Two sections of a transformer's primary winding must be joined in series under the plastic rail that carries the terminals. Design the post on which they meet.

Take the circuit board's face as zero. The underside of the rail's boss is at 2.2 mm and the rail's top at 5.2 mm. The board has no hole here, so the post must stay at least 0.2 mm above it. The mould that forms the rail holds its terminals in 0.8 mm round sockets.

Two 0.4 mm copper wires each take one turn on the post, one above the other, and are dip-soldered. They carry 0.52 A rms. Quantity: 300,000 a year.

A length of tinned, copper-clad C10C steel wire, knurled at its upper end, does this job: it solders well, and it can be cropped and pointed on an automatic machine. The mould's sockets set the diameter at 0.8 mm.

The length is 3.7 mm. The lower end stops 0.3 mm above the board. From there to the boss is 1.9 mm, and two turns of 0.4 mm wire, each with a little climb, take about 1.7 of it. The other 1.8 mm is moulded into the rail, which leaves 1.2 mm of plastic over its top.

Both ends have a 0.15 mm chamfer, which eases the plain end into the mould's socket.

The model, in OpenSCAD:

```openscad
// Tie pin, upright. z = 0 is its lower end, 0.3 above the circuit board's face. The knurl at its upper end is not drawn.

$fn = 96;

pin_d = 0.8;
pin_length = 7.8;  // of the rail's other terminals, whose tips reach 3.8 below the board's face; all end level in the rail
pin_point = 0.15;  // chamfer on both ends
loop_end = 4.1;  // from those tips up to this pin's lower end
length = pin_length - loop_end;

module pin() {
    rotate_extrude()
        polygon([
            [0, 0],
            [pin_d / 2 - pin_point, 0],
            [pin_d / 2, pin_point],
            [pin_d / 2, length - pin_point],
            [pin_d / 2 - pin_point, length],
            [0, length]
        ]);
}

pin();
```
